Five keys in a row, one assembly, 100,000 a year: that is the job. They pass a finger's push on to tact switches under a floor robot's cover.

Heights are in mm from the circuit board's face; x is from the centre line and y from the robot's middle. The switches stand at x 0, ±27.3 and ±54.6, y 6.35, and are 4.3 high. They click after 0.25 and need up to 0.55 with the give of the board.

The cover's underside is at 4.5 and its top at 8. Its opening is 136.8 wide, from y 1.3 to a display frame at y 11.6. Its two rear corners are rounded by 6.2. That frame's top is at 9.5, and the keys should be level with it. Behind the opening, two pegs 2 in diameter and 3 long hang from the cover at x ±41, y -11. The board is screwed up against the cover's bosses after your part is in. Two of these, 5 in diameter, stand at x ±13.6, y -3.

Keys must return by themselves and not press their neighbours.

One moulding replaces five loose keys, which suits hand assembly. ABS bends far enough for the short stroke.

A bar at y -11 fills the 4.5 mm between cover and board, so the board clamps it without screws. A 2.15 mm hole on one peg places the strip. A slot 0.7 mm longer on the other takes up moulding tolerance.

Each key hangs on two arms, 2.5 mm wide and 1 mm thick, with 11 mm free. For 0.55 mm at the switch they add about 0.4 N and see about 8 MPa, so they spring back and the click stays clear. Every key has its own arms, so its neighbours stay still.

The caps are hollow with 1.3 mm walls, which keeps sink marks off the top. A 2.4 mm stem inside each meets its switch. A solid stem would be nearly twice as thick as the top above it, and likely to leave a sink mark there, so each is a cross of two ribs, 0.7 mm thick where they meet the top. Caps stand 0.6 mm apart and 0.3 mm from the opening's ends. Their top edges are rounded by 0.6 mm.

The part in CadQuery (millimetres):

```python
"""Button strip. Five keys, each on two springy arms from one bar. z = 0 is the floor, 76.5 below the circuit board's face."""

import cadquery as cq

SHELL = 3.5
DRAFT, DEEP_DRAFT = 1, 0.6
TOP_Z = 84.5
CEILING_Z = TOP_Z - SHELL
PANEL_W, PANEL_REAR, PANEL_CORNER, PANEL_TOP_Z = 136.4, 1.5, 6, 86
BUTTONS, BUTTON_GAP, BUTTON_FRONT = 5, 0.6, 11.2
BUTTON_PITCH, BUTTON_Y = PANEL_W / BUTTONS, (PANEL_REAR + BUTTON_FRONT) / 2
BUTTON_XS = [(k - 2) * BUTTON_PITCH for k in range(BUTTONS)]
LENS_T = 2.5
LCD_T = 4.3
BEZEL_T = 1
LCD_GAP = 1.7
LENS_Z = PANEL_TOP_Z - BEZEL_T - LENS_T
DISPLAY_Z = LENS_Z - LCD_GAP - LCD_T  # top of the display board
BUTTON_BAR_Y, BUTTON_PEG_X, BUTTON_ARM_Z, TACT_H = -11, 41, CEILING_Z - 2.2, 4.3
BUTTON_HOLE, BUTTON_SLOT = 2.15, 0.7  # a hole on one peg places the strip; the slot on the other is this much longer


def level(z):
    return cq.Workplane("XY", origin=(0, 0, z))


def button_caps(top, shrink=0):
    """Five drafted blocks from the arms' underside up to top; the outer two follow the panel's rounded corners."""
    height = top - BUTTON_ARM_Z
    length = BUTTON_PITCH - BUTTON_GAP - 2 * shrink
    rear, front = PANEL_REAR + 0.1 + shrink, BUTTON_FRONT - shrink
    inner, outer = BUTTON_XS[-1] - length / 2, PANEL_W / 2 - 0.1 - shrink
    corner = PANEL_CORNER - 0.1 - shrink
    middle = (
        level(BUTTON_ARM_Z)
        .pushPoints([(x, (rear + front) / 2) for x in BUTTON_XS[1:-1]])
        .rect(length, front - rear)
        .extrude(height, taper=DRAFT)
    )
    end = (
        level(BUTTON_ARM_Z)
        .moveTo(inner, rear)
        .lineTo(outer - corner, rear)
        .tangentArcPoint((outer, rear + corner), relative=False)
        .lineTo(outer, front)
        .lineTo(inner, front)
        .close()
        .extrude(height, taper=DRAFT)
    )
    return middle.union(end).union(end.mirror("YZ"))


arm_z, wall = BUTTON_ARM_Z, 1.3
buttons = button_caps(PANEL_TOP_Z).faces(">Z").edges().fillet(0.6)
buttons = buttons.cut(button_caps(PANEL_TOP_Z - wall, wall))

# Stems, arms and bar
for size in ((2.4, 0.7), (0.7, 2.4)):  # each stem is a cross of thin ribs, which leaves no sink mark on the cap
    buttons = buttons.union(
        level(PANEL_TOP_Z - wall)
        .pushPoints([(x, BUTTON_Y) for x in BUTTON_XS])
        .rect(*size)
        .extrude(DISPLAY_Z + TACT_H - (PANEL_TOP_Z - wall), taper=DRAFT)
    )

arm_end = PANEL_REAR + 1
buttons = buttons.union(
    level(arm_z)
    .pushPoints([(x + side * 6, (BUTTON_BAR_Y + arm_end) / 2) for x in BUTTON_XS for side in (1, -1)])
    .rect(2.5, arm_end - BUTTON_BAR_Y)
    .extrude(1)
)

for end_z in (CEILING_Z, DISPLAY_Z):
    bar = level(arm_z).center(0, BUTTON_BAR_Y).rect(PANEL_W - 8, 3).extrude(end_z - arm_z, taper=DRAFT)
    pegs = (
        level(arm_z)
        .pushPoints([(BUTTON_PEG_X, BUTTON_BAR_Y), (-BUTTON_PEG_X, BUTTON_BAR_Y)])
        .circle(5 / 2)
        .extrude(end_z - arm_z, taper=DRAFT)
    )
    buttons = buttons.union(bar.union(pegs))

hole = (
    level(CEILING_Z)
    .center(BUTTON_PEG_X, BUTTON_BAR_Y)
    .circle(BUTTON_HOLE / 2)
    .extrude(DISPLAY_Z - CEILING_Z, taper=DEEP_DRAFT)
)
slot = (
    level(CEILING_Z)
    .center(-BUTTON_PEG_X, BUTTON_BAR_Y)
    .slot2D(BUTTON_SLOT + BUTTON_HOLE, BUTTON_HOLE)
    .extrude(DISPLAY_Z - CEILING_Z, taper=DEEP_DRAFT)
)
result = buttons.cut(hole).cut(slot)
```
